- Takes the stroke of a hand lever's toothed sector to a 12 mm shaft through a one-way clutch.
- Datum: the outer face of the plate that carries the shaft; distances run outward.
- Clutch: drawn cup, 18 mm outside, 26 mm long, pressed into this part. It starts 1.5 mm out, and a clip on the shaft follows 0.2 mm behind it.
- Sector: module 2, 52 teeth to the full circle, 20°, profile shift +0.3, 6 mm thick, from 9.6 to 15.6 mm out. Its axis is 72 mm from the shaft's.
- The lever's arm passes within 22.5 mm of the shaft's axis as it swings.
- The motor's case stands beside the teeth, 22.1 mm from the shaft's axis.
- Torque: 5.4 N m in normal use, 8 N m if someone pulls hard.
- Greased, indoors. 2,000 are needed a year.

The 72 mm centre distance at module 2 asks for 72 teeth in all, so the pinion has 20. The sector's shift of +0.3 is balanced with −0.3, which keeps the distance. The tips then reach 21.4 mm and clear the lever's arm by 1.1 mm and the motor's case by 0.7 mm.

The teeth are 10 mm wide and stand 2 mm past the sector on each side, so end play doesn't shorten the contact. At 8 N m the tooth force is 400 N, or 67 N for each millimetre of the sector's width.

A thin drawn cup takes its shape from its housing. The hub therefore runs the clutch's full 26 mm, with a 5 mm wall round a 17.98 mm bore.

42CrMo4 is turned from both ends, hobbed and nitrided, and the bore is ground last.

The model, in CadQuery:

```python
"""Hand pinion, about its shaft's axis. The plate's outer face lies at z = 55, and +z runs outward."""

import math
import cadquery as cq


def sin(angle):
    return math.sin(math.radians(angle))


def cos(angle):
    return math.cos(math.radians(angle))


def radial(radius, angle):
    return radius * cos(angle), radius * sin(angle)


END_PLAY = 0.2
CUP_PRESS = 0.02  # N6, round a drawn cup
SHIFT = 0.3
BACKLASH = 0.12
GEAR_X = -56.5
GEAR_W = 10
HAND_MODULE = 2
HAND_TEETH = 20
HAND_X = -GEAR_X
HAND_HUB_D = 28
HAND_CLUTCH_D = 18
HAND_CLUTCH_L = 26
HANDLE_X = 74
LEVER_ARM_T = 6
LEVER_ARM_X = HANDLE_X - LEVER_ARM_T / 2
SECTOR_X = LEVER_ARM_X - LEVER_ARM_T - 2 * END_PLAY
HAND_TEETH_X = SECTOR_X + (LEVER_ARM_T - GEAR_W) / 2


def teeth(plane, count, shift, module):
    """The outline of an involute gear of 20 degrees, with a tooth on +x."""
    pitch = module * count / 2
    base, root, tip = pitch * cos(20), pitch + module * (shift - 1.25), pitch + module * (shift + 1)

    def involute(radius):
        angle = math.acos(min(base / radius, 1))
        return math.tan(angle) - angle

    thickness = module * (math.pi / 2 + 2 * shift * sin(20) / cos(20)) - BACKLASH / 2
    low = max(base, root)
    flank = [
        (r, math.degrees(thickness / 2 / pitch + involute(pitch) - involute(r)))
        for r in (low, (low + tip) / 2, tip)
    ]
    foot, step = flank[0][1], 360 / count
    gear = plane.moveTo(*radial(root, -foot))
    for k in range(count):
        rising, falling = ([radial(r, k * step + s * half) for r, half in flank] for s in (-1, 1))
        if low > root:
            gear = gear.lineTo(*rising[0])
        gear = gear.threePointArc(rising[1], rising[2]).lineTo(*falling[2]).threePointArc(falling[1], falling[0])
        if low > root:
            gear = gear.lineTo(*radial(root, k * step + foot))
        if k < count - 1:
            gear = gear.lineTo(*radial(root, (k + 1) * step - foot))
    return gear.close()


hub = (
    cq.Workplane("XY", origin=(0, 0, HAND_X))
    .circle(HAND_HUB_D / 2)
    .extrude(HAND_CLUTCH_L)
    .faces("<Z or >Z")
    .edges()
    .chamfer(0.4)
    .faces(">Z")
    .workplane()
    .hole(HAND_CLUTCH_D - CUP_PRESS)
)

pinion = (
    teeth(cq.Workplane("XY", origin=(0, 0, HAND_TEETH_X)), HAND_TEETH, -SHIFT, HAND_MODULE)
    .moveTo(0, 0)
    .circle((HAND_HUB_D - 2) / 2)
    .extrude(GEAR_W)
    .union(hub)
)

result = pinion
```
